Each nozzle of a drone's spray boom, and the feed hose, needs a fitting that joins it to the boom's thin tube. The tube is 14 mm outside, level, with a 6 mm hole in its underside. Take the tube's axis as datum. The nozzle comes from below with a taper thread R1/8, 8 mm long, and is turned until it points right; its shoulder then lies 23 mm under the axis. A plastic dowel, 8.88 mm across and 6 mm long, with a 5.9 mm nose, is pressed up through the fitting's port into the tube's hole to place it. A stay's fitting has a hollow of 10 mm radius that lies against some of them, round a vertical axis.

Pressure reaches 4 bar, and a nozzle weighs 45 g. Pesticides wet it. 1,050 a year.

A thin tube can't hold a thread, so the fitting goes right round it. I turn a 20 mm cylinder from 6061-T6, which fits the stay's hollow, and cross-bore it 14.1 mm. That leaves 2.95 mm of metal beside and above the tube.

It reaches 22 mm below the axis. The G1/8 thread is 11 mm deep, so the nozzle's 8 mm taper seals on tape before its shoulder touches, and it can still be aimed. Above the thread the 8.8 mm bore grips the dowel. At 4 bar the port pushes with 0.4 × 74 = 30 N, little for thread or bond.

It is slid on dry, dowelled, then bonded through a 2 mm hole in the top. Glue put on first would be wiped along the tube, and the dowel keeps it out of the waterway. Pesticides would pit the bare metal in time, so I have it anodised all over, 20 µm thick and sealed, after boring and tapping. About half of the coat grows outward, so the cross-bore shrinks from 14.1 to 14.08 mm and still slides on the tube. The dowel's bore shrinks from 8.8 to 8.78 mm and grips the 8.88 mm plastic by 0.1 mm. Glue holds poorly on a sealed coat, so the cross-bore is then rubbed dull with fine abrasive, not down to the metal, and degreased before the fitting is slid on.

The model, in CadQuery:

```python
"""Port collar. Slid dry over a hole in the boom, dowelled there, and bonded through the hole in its top; a nozzle or the feed hose's barb screws into it."""

import cadquery as cq

EDGE = 0.5  # chamfer round the lower rim
SLIP = 0.1  # a socket is so much wider than its stock tube
PORT_D = 9.728
PORT_CORE = 8.8
BOOM_D = 14
COLLAR_D, COLLAR_UP, COLLAR_DOWN = 20, 10, 22
GLUE_HOLE = 2

# Sizes are before anodising, 0.02 mm thick and sealed, all over; the cross-bore is then rubbed dull for the glue
collar = (
    cq.Workplane("XY", origin=(0, 0, -COLLAR_DOWN))
    .circle(COLLAR_D / 2)
    .extrude(COLLAR_DOWN + COLLAR_UP)
    .faces("<Z").edges().chamfer(EDGE)
    .faces(">Z").edges().chamfer(1.5)
    .cut(cq.Workplane("XZ").circle((BOOM_D + SLIP) / 2).extrude(COLLAR_D, both=True))
    .cut(cq.Workplane("XY").circle(PORT_CORE / 2).extrude(-COLLAR_DOWN))
    .cut(cq.Workplane("XY", origin=(0, 0, -COLLAR_DOWN)).circle(PORT_D / 2).extrude(COLLAR_DOWN / 2))
    .cut(cq.Workplane("XY").circle(GLUE_HOLE / 2).extrude(COLLAR_UP))
)

result = collar
```
